The right side of a robot's forked wrist is a separate piece. It takes the torque from the bend reducer to the wrist body. Datum: bend axis, x toward the tool, y left.

The reducer's output is 90 across, with its face at y −95, six M8 on a 68 circle and two 8 mm dowels at x ±34, standing 10 proud. The wrist body has a face at y −92 with M8 at (82, ±28) and (100, ±12) in x and z, and two 8 mm dowels at (98, ±32), also 10 proud. The dowels' pitch scatters by up to 0.08 at the reducer and 0.03 at the body.

Peak torque is 610 N m, in both directions. An 8 mm gauge pin must pass through at x 61 to find the axis's zero. It sits outside, in damp and splashes, at the end of the arm, so keep it light. 800 a year.

Two bolted joints have to pass 610 N m, so the shape is a flat plate, round over the reducer and narrowing to the bridge. It is cast flat in A356-T6 and milled on both sides. At 24 thick, the screw heads sink 9 and still clamp 12 or more.

At the reducer the screws' friction gives about 6 × 20 kN × 0.15 × 0.034 m = 612 N m, with nothing to spare, so the dowels must help. Alone they would take 610 / 0.068 = 9 kN each.

Round holes would fight the scatter in pitch. A 3 deep recess of 90 centres the output, and both its dowels stand in slots of 8 x 10 that lie along the line between them: free in pitch, tight against turning. At the body nothing else centres the plate, so there one dowel has a round hole and the other a slot. The gauge hole is reamed right through. Paint covers the outside.

The model, in build123d:

```python
"""Round cheek."""

import math
from functools import cache
from typing import NamedTuple
from build123d import *

X, Y, Z, ORIGIN = Vector(1, 0, 0), Vector(0, 1, 0), Vector(0, 0, 1), Vector(0, 0, 0)
CUT = Mode.SUBTRACT
PITCH = {3: 0.5, 4: 0.7, 5: 0.8, 6: 1, 8: 1.25, 10: 1.5, 12: 1.75, 16: 2, 20: 2.5}
TAP_DRILL = {3: 2.5, 4: 3.3, 5: 4.2, 6: 5, 8: 6.8, 10: 8.5, 12: 10.2, 16: 14, 20: 17.5}
CLEAR = {3: 3.4, 4: 4.5, 5: 5.5, 6: 6.6, 8: 9, 10: 11, 12: 13.5, 16: 17.5, 20: 22}
SHAFT_KEY = 5
BORE_CLIPS = {28: (29.4, 1.3, 1.2, 2.9), 32: (33.7, 1.3, 1.2, 3.2), 47: (49.5, 1.85, 1.75, 4.4), 65: (68, 2.65, 2.5, 5.8)}  # DIN 472 by bore: groove and its width, the clip's thickness and radial width
PORT_PITCH = 1
PORT_THREAD = 10
DOWEL_PRESS = 0.02
DOWEL_FLOAT = 1  # each way along its slot, where a pilot or another dowel centres the piece
SLIP = 0.04  # of a keyed gear's bore over its size
LEAD_IN = 0.5
GAUGE_PIN = 8
GAUGE_DEPTH = 8


class Holes(NamedTuple):
    """Like holes: their mouths, and the way these face."""
    way: Vector
    points: list
    d: float
    depth: float
    kind: str = "drill"  # drill and tap through pass the wall; tap and ream end in it; ream through; port
    sink: tuple = ()  # counterbore: diameter, depth


class Seat(NamedTuple):
    """A finished bore."""
    way: Vector
    at: Vector
    d: float
    depth: float
    lead_in: float = LEAD_IN
    groove: float = 0  # depth to the far side of a circlip's groove
    angle: float = 45  # of the lead-in


class DowelSlot(NamedTuple):
    """It holds a dowel across and leaves it free along."""
    way: Vector
    at: Vector
    along: Vector
    d: float
    depth: float

    @property
    def length(self):
        return self.d + 2 * DOWEL_FLOAT

    @property
    def floor(self):
        return self.at - self.way * self.depth


class Reducer(NamedTuple):
    """A cycloidal unit along z: its case seats on z = 0, its carrier's face lies at z = out."""
    ratio: int
    d: float
    flange: float
    body: float
    pilot: float
    top: float
    out: float
    carrier: float
    input: float
    case_screws: tuple  # size, circle, angles
    carrier_screws: tuple
    dowels: tuple = (6, ())  # size, and angles on the circle of the carrier's screws


class Gear(NamedTuple):
    module: float
    teeth: int
    width: float
    bore: float
    play: float = 0  # of the ground bore over its size
    key: int = 0


def spaced(count, first=0):
    return [first + 360 * k / count for k in range(count)]


def grouped(middles, count, step):
    return [middle + step * (k - (count - 1) / 2) for middle in middles for k in range(count)]


def frame(at, way, turn=0):
    """A place whose z points along way."""
    return Plane(at, x_dir=Y if abs(way.X) > 0.9 else X, z_dir=way).location * Rot(0, 0, turn)


def spot(place, *point):
    return (place * Pos(Vector(*point))).position


def heading(place, way):
    return spot(place, way) - place.position


def circle_of(place, across, angles, z=0):
    return [spot(place * Rot(0, 0, angle), across / 2, 0, z) for angle in angles]


def gauge_hole(way, at, through=0):
    return Holes(way, [at], GAUGE_PIN, through or GAUGE_DEPTH, "ream through" if through else "ream")


B_UNIT = Reducer(40, 136, 13, 108, 4, 33, 39, 90, 44, (6, 122, spaced(8, 22.5)), (8, 68, spaced(6, 30)), (8, spaced(2)))
T_UNIT = Reducer(36, 124, 10, 100, 9, 26, 29, 84, 46, (5, 112, spaced(10, 18)), (6, 66, grouped(spaced(2, 15), 5, 30)), (6, [105]))
CHEEK_GEAR = Gear(1.5, 34, 16, 15, SLIP, SHAFT_KEY)
BARREL_RIGHT = -56
B_SEAT = frame(Y * BARREL_RIGHT, -Y)
CHEEK_IN = 50
CHEEK_FLOOR = 72
CHEEK_OUT = 84
ROUND_CHEEK_IN, ROUND_CHEEK_OUT = -92, -116
IDLER_X = CHEEK_GEAR.module * CHEEK_GEAR.teeth
NECK_X = 134
T_SEAT = frame(X * NECK_X, X)
B_GAUGE = X * (B_UNIT.case_screws[1] / 2)
WRIST_HOLES = {
    "reducer": Holes(X, circle_of(T_SEAT, *T_UNIT.case_screws[1:]), 5, 12, "tap"),
    "cover": Holes(Y, [Vector(x, CHEEK_OUT, side * z) for x, z in ((-27, 38), (48, 39), (116, 38)) for side in (-1, 1)], 5, 12, "tap"),
    "idler": Holes(Y, [Vector(IDLER_X, CHEEK_FLOOR, 0)], 12, CHEEK_FLOOR - CHEEK_IN, "ream through"),
    "cheek": Holes(-Y, [Vector(x, ROUND_CHEEK_IN, side * z) for x, z in ((82, 28), (100, 12)) for side in (-1, 1)], 8, 18, "tap"),
    "dowels": Holes(-Y, [Vector(98, ROUND_CHEEK_IN, side * 32) for side in (-1, 1)], 8 - DOWEL_PRESS, 14, "ream"),
}
ROUND_CHEEK_SEATS = [Seat(Y, Y * ROUND_CHEEK_IN, B_UNIT.carrier, 3)]
ROUND_CHEEK_HOLES = {
    name: Holes(-Y, [Vector(p.X, ROUND_CHEEK_OUT, p.Z) for p in points], CLEAR[8], ROUND_CHEEK_IN - ROUND_CHEEK_OUT, sink=(15, 9))
    for name, points in (("carrier", circle_of(B_SEAT, *B_UNIT.carrier_screws[1:])), ("bridge", WRIST_HOLES["cheek"].points))}
ROUND_CHEEK_DOWEL = Holes(Y, WRIST_HOLES["dowels"].points[:1], 8, 11, "ream")
BRIDGE_SLOT = DowelSlot(Y, WRIST_HOLES["dowels"].points[1], Z, ROUND_CHEEK_DOWEL.d, ROUND_CHEEK_DOWEL.depth)
ROUND_CHEEK_SLOTS = [BRIDGE_SLOT, *(BRIDGE_SLOT._replace(at=p, along=X) for p in circle_of(B_SEAT, B_UNIT.carrier_screws[1], B_UNIT.dowels[1], B_UNIT.out))]
ROUND_CHEEK_GAUGE = gauge_hole(Y, B_GAUGE + Y * ROUND_CHEEK_IN, ROUND_CHEEK_IN - ROUND_CHEEK_OUT)


def outline(plane, corners, r=0):
    """A polygon with rounded corners; a corner's third number is its own radius."""
    with BuildSketch(plane) as sketch:
        Polygon(*[tuple(corner[:2]) for corner in corners], align=None)
        for corner in corners:
            if radius := corner[2] if len(corner) > 2 else r:
                fillet(sketch.vertices().sort_by_distance((*corner[:2], 0))[0], radius)
    return sketch.sketch


def across(axis, at):
    """The sketch plane across an axis: (y, z) across x, (x, z) across y, (x, y) across z."""
    return Plane.YZ.offset(at) if axis == X else Plane.XZ.offset(-at) if axis == Y else Plane.XY.offset(at)


def prism(axis, corners, start, end, r=0, edge=0, taper=0, mode=Mode.ADD, place=Location()):
    """Extrudes an outline along an axis; edge rounds its far rim."""
    way = axis * math.copysign(1, end - start)
    with BuildPart() as feature:
        face = outline(across(axis, start), corners, r).face()
        extrude(face if face.normal_at().dot(way) > 0 else -face, abs(end - start), taper=taper)
        if edge:
            fillet(feature.faces().sort_by(Axis(ORIGIN, way))[-1].edges(), edge)
    add(place * feature.part, mode=mode)


def turned(profile, place=Location(), mode=Mode.ADD):
    """Revolves a profile of (radius, z) about the place's z."""
    revolve(place * outline(Plane.XZ, profile), Axis(place.position, heading(place, Z)), mode=mode)


def rod(d, start, end, place=Location(), mode=Mode.ADD):
    with Locations(place * Pos(0, 0, (start + end) / 2)):
        Cylinder(d / 2, abs(end - start), mode=mode)


def drill(*groups):
    down = (Align.CENTER, Align.CENTER, Align.MAX)
    for holes in groups:
        with Locations(*[frame(point, holes.way) for point in holes.points]):
            Cylinder(holes.d / 2, PORT_THREAD if holes.kind == "port" else holes.depth, align=down, mode=CUT)
            if holes.kind == "port":
                Cylinder((holes.d - PORT_PITCH) / 2, holes.depth, align=down, mode=CUT)
            if holes.kind == "tap":
                Cylinder(TAP_DRILL[holes.d] / 2, holes.depth + 2 * PITCH[holes.d], align=down, mode=CUT)
            if holes.kind == "ream":
                core = round(holes.d - 0.3, 1)
                Cylinder(core / 2, holes.depth + 0.5, align=down, mode=CUT)
                with Locations(-Z * (holes.depth + 0.5)):  # the drill's point
                    Cone(0, core / 2, 0.3 * core, align=down, mode=CUT)
            if holes.sink:
                Cylinder(holes.sink[0] / 2, holes.sink[1], align=down, mode=CUT)


def dowel_slot(slot):
    with BuildSketch(Plane(slot.floor, x_dir=slot.along, z_dir=slot.way)) as sketch:
        SlotOverall(slot.length, slot.d)
    extrude(sketch.sketch, slot.depth, mode=CUT)


def bore(*seats):
    for seat in seats:
        r, lead = seat.d / 2, seat.lead_in
        throat = [(r, -lead / math.tan(math.radians(seat.angle)))] if lead else []
        turned([(0, 0), (0, -seat.depth), (r, -seat.depth), *throat, (r + lead, 0)], frame(seat.at, seat.way), CUT)
        if seat.groove:
            floor, width, *_ = BORE_CLIPS[round(seat.d)]
            rod(floor, -seat.groove, width - seat.groove, frame(seat.at, seat.way), CUT)


@cache
def round_cheek_casting():
    with BuildPart() as cheek:
        prism(Y, [(-64, -77, 62), (112, -43, 18), (112, 43, 18), (-64, 77, 62)], ROUND_CHEEK_IN, ROUND_CHEEK_OUT, edge=4, taper=2)
    return cheek.part


casting = round_cheek_casting()
seats = ROUND_CHEEK_SEATS
holes = ROUND_CHEEK_HOLES
ports = [ROUND_CHEEK_DOWEL, ROUND_CHEEK_GAUGE]
slots = ROUND_CHEEK_SLOTS

with BuildPart() as piece:
    add(casting)
    bore(*seats)
    drill(*holes.values(), *ports)
    for slot in slots:
        dowel_slot(slot)

result = piece.part
```
